A worm wheel tilts a frame through a friction clutch that must slip at about 95 N m. This part turns with the shaft, and the wheel is pressed against it. Axial datum: the mounting plate's face.

- Shaft 25 mm, ending at 47 mm, with a key 8 x 7 x 25 mm centred at 32 mm. A spacer on the shaft ends at 18 mm.
- The wheel has a 40 mm bore, lies from 28 to 44 mm, and slips on this part in grease.
- A disc spring, bore 41 mm, presses on the wheel's outer face. It gives 10.5 kN at a height of 3.6 mm.
- A 48 mm washer with a central screw closes the stack.
- Two 10 mm pins, opposite each other at 58 mm radius, work switches and end stops. Seen from the washer, their line stands 45 degrees counterclockwise from the key. They mustn't touch the wheel.
- The worm comes within 70 mm of the axis.
- 30 a year, indoors.

Slip torque depends on where the faces touch. The 136 mm flange is relieved by 0.5 mm inside a diameter of 100 mm, so the wheel bears only on the outer land, at a mean radius of 59 mm. With friction of 0.11, the land gives 10.5 kN x 0.11 x 0.059 m = 68 N m. The spring's inner edge adds about 24 N m. The flange's radius of 68 mm stays inside the worm's 70 mm.

The journal, 39.94 mm, ends at 47.6 mm, exactly 3.6 mm past the wheel. The washer stops on it, so tightening the screw sets the spring's height without measuring.

At slip the key carries 95 / 0.0125 = 7.6 kN, about 150 MPa on its side, which suits C45. Land, journal and bore are turned in one chucking to run true. The keyway is broached and both pin holes are reamed.

CAD program (CadQuery, mm):

```python
"""Clutch hub."""

from math import cos, radians, sin
import cadquery as cq

EDGE = 0.5  # broken edges and lead-ins
MAIN_BEARING = (25, 52, 18)
KEY_HUB = 3.3
KEY_SLOT = 8.04
WORM_Z = 36
WHEEL_W, WHEEL_BORE = 16, 40
WHEEL_IN, WHEEL_OUT = WORM_Z - WHEEL_W / 2, WORM_Z + WHEEL_W / 2
CLUTCH_FLANGE = (136, 10)
CLUTCH_LAND = (100, 0.5)
CLUTCH_PLAY = 0.06
DISC_SPRING_H = 3.6
HUB_IN, HUB_OUT = WHEEL_IN - CLUTCH_FLANGE[1], WHEEL_OUT + DISC_SPRING_H
STOP_R = 58
STOP_PIN = (10, 24)
STOP_START = 45


def polar(radius, angle):
    return radius * cos(radians(angle)), radius * sin(radians(angle))


def turned(*profile):
    """Half section through (radius, z) points, revolved about Z."""
    return cq.Workplane("XZ").polyline(profile).close().revolve(360, (0, 0), (0, 1))


STOP_PINS = [polar(STOP_R, STOP_START + a) for a in (0, 180)]

bore, journal, r, land, floor = MAIN_BEARING[0] / 2 + 0.02, (WHEEL_BORE - CLUTCH_PLAY) / 2, CLUTCH_FLANGE[0] / 2, CLUTCH_LAND[0] / 2, WHEEL_IN - CLUTCH_LAND[1]
hub = turned((bore + EDGE, HUB_IN), (r, HUB_IN), (r, WHEEL_IN), (land, WHEEL_IN), (land, floor), (journal, floor), (journal, HUB_OUT - EDGE), (journal - EDGE, HUB_OUT), (bore, HUB_OUT),
             (bore, HUB_IN + EDGE))
keyway = cq.Workplane("XY").box(MAIN_BEARING[0] / 2 + KEY_HUB, KEY_SLOT, HUB_OUT, centered=(False, True, False))
pin_holes = cq.Workplane("XY").pushPoints(STOP_PINS).circle(STOP_PIN[0] / 2).extrude(HUB_OUT)

result = hub.cut(keyway).cut(pin_holes)
```
